Eight steel strings on a fretless dulcimer start their sounding length at this part.

- It sits on the soundbox top in a groove 6 mm wide and 89 mm long. On the playing side is a fingerboard 12 mm high; on the other, the head rises 6 mm.
- The strings should clear the fingerboard by 0.2 to 0.5 mm here.
- They lie 11.5 mm apart, symmetrical about the centre. From the melody side the gauges are 0.36 (three), 0.56 (two), 0.66 (two) and 0.76 mm.
- Behind it they drop 11 to 12 degrees toward the tuners, and the outer ones also swing up to 16 degrees sideways.
- A string pulls up to 110 N and must slide freely during tuning.
- Needed: 40 a year.

Strings slide and press here, so I use dark rosewood heartwood and leave it bare; varnish would make them stick. The blank fills the groove, 89 x 6 mm, and stands 13.5 mm high.

The slots are 1.5 mm deep at mid-thickness. Their floors fall 6 degrees toward the head, so each string leaves one clean edge at the playing side, 12.3 mm up. That gives 0.3 mm over the fingerboard.

An outer string pulls sideways harder than it presses down and would climb out of a V, so the slot walls are upright. Widths run from 0.5 to 0.9 mm, about 0.1 mm over each gauge, cut with a slitting saw. The top edge toward the head is rounded 3 mm.

CAD program (OpenSCAD, mm):

```openscad
// Nut.

$fn = 96;

NECK_W = 89;
NUT_H = 13.5;
NUT_T = 6;
NUT_R = 3;
GAUGES = [0.36, 0.36, 0.36, 0.56, 0.56, 0.66, 0.66, 0.76];  // three plain, five wound; tuned D4 D4 D4 A3 A3 D3 D3 D3 they pull about 700 N
STRING_PITCH = 11.5;
SLOT_DEPTH = 1.5;
NUT_FALL = -6;
SLOT_WIDTHS = [for (gauge = GAUGES) round((gauge + 0.1) * 10) / 10];
STRING_XS = [for (i = [0:7]) (i - 3.5) * STRING_PITCH];

// Upright walls, because the outer strings pull sideways harder than they press down.
//
// The floor falls away behind the sounding length, so that the string leaves a clean edge.
module string_slots(high, fall) {
    translate([0, 0, high - SLOT_DEPTH])
        rotate([fall, 0, 0])
            for (i = [0:len(STRING_XS) - 1])
                translate([STRING_XS[i] - SLOT_WIDTHS[i] / 2, -NUT_T, 0])
                    cube([SLOT_WIDTHS[i], 2 * NUT_T, 2 * SLOT_DEPTH]);
}

module nut_profile() {
    hull() {
        translate([-NUT_T / 2, 0])
            square([NUT_T, NUT_H - NUT_R]);
        translate([-NUT_T / 2, 0])
            square([NUT_T - NUT_R, NUT_H]);
        translate([NUT_T / 2 - NUT_R, NUT_H - NUT_R])
            circle(r = NUT_R);
    }
}

module nut() {
    difference() {
        rotate([90, 0, 90])
            linear_extrude(height = NECK_W, center = true)
                nut_profile();
        string_slots(NUT_H, NUT_FALL);
    }
}

nut();
```
